In a cryopump, an inlet louver of about 0.4 kg hangs inside a thin copper shield at 77 K. Four supports hold it, and all its heat must leave through them. Design the support.

- Shield: vertical wall, 94.5 mm inside radius, free above the support. The support is joined to it permanently.
- Louver post: 7.5 mm across, centred 85.5 mm from the pump's axis. It presses from below, through soft indium foil, and needs a flat face over its whole end.
- An M4 stud hangs down through the support into the post. Its head, 7.6 mm across, rests on top and is silver brazed to the support, because no key reaches it once the louver is up and the stud mustn't turn with the nut.
- The nut is tightened with 0.8 N m, a pull of about 1 kN.
- A set of cold cones, 76.4 mm in radius, is later lifted past the supports. Stay outside 78 mm radius.
- High vacuum, from room temperature to 77 K, bake at 80 °C.
- Four per pump, 1,200 a year, without press tools.

An angle is enough: a foot for the post and a leg for the wall. I laser cut it from 1.5 mm OFHC copper and bend it once, with an inside radius equal to the thickness. Copper is chosen for the heat. Over the 9 mm from post to wall, a 10 × 1.5 mm section costs 0.009 / (500 × 0.000015) = 1.2 K per watt.

The leg turns upward and leaves the underside flat for the post. It is 18 mm high, so about 15 mm of straight face can be silver brazed to the shield. A flat leg on a round wall touches at its edges. At 10 mm wide, the gap in the middle is only 0.13 mm, which the braze fills.

The foot is 14.5 mm long and ends about 80 mm from the axis, 3.5 mm clear of the passing cones. Its 4.1 mm hole lies 8.9 mm from the wall side, which puts the stud's head 2 mm clear of the bend. Head and post face each other across the sheet, so tightening squeezes the foot and doesn't bend it.

The model, in build123d:

```python
"""Bracket. The pump's axis stands at x = -BRACKET_R, y = 0; the foot's underside is at z = 0."""

from math import sqrt
from build123d import *

SHIELD_R = 94.5
POST_R = 85.5
BRACKET_W, BRACKET_T, BRACKET_FOOT, BRACKET_LEG = 10, 1.5, 14.5, 18
BRACKET_R = sqrt(SHIELD_R**2 - (BRACKET_W / 2) ** 2)
DOWN = (Align.CENTER, Align.CENTER, Align.MAX)


def holes(plane, places, d, depth):
    """Holes into the piece in hand, from a plane that looks out of it."""
    with Locations(*[plane.location * Pos(*place) for place in places]):
        Cylinder(d / 2, depth, align=DOWN, mode=Mode.SUBTRACT)


def level(z):
    return Plane.XY.offset(z)


def mandrel(corners, radius):
    with BuildLine() as line:
        FilletPolyline(*corners, radius=radius)
    return line.wire()


with BuildPart() as bracket:
    with BuildSketch(Plane.XZ):
        inside = mandrel([(-BRACKET_FOOT, BRACKET_T), (-BRACKET_T, BRACKET_T), (-BRACKET_T, BRACKET_LEG)], BRACKET_T)
        make_face(inside.offset_2d(BRACKET_T, side=Side.RIGHT).edges())
    extrude(amount=BRACKET_W / 2, both=True)
    holes(level(BRACKET_T), [(POST_R - BRACKET_R, 0)], 4.1, BRACKET_T)

result = bracket.part
```
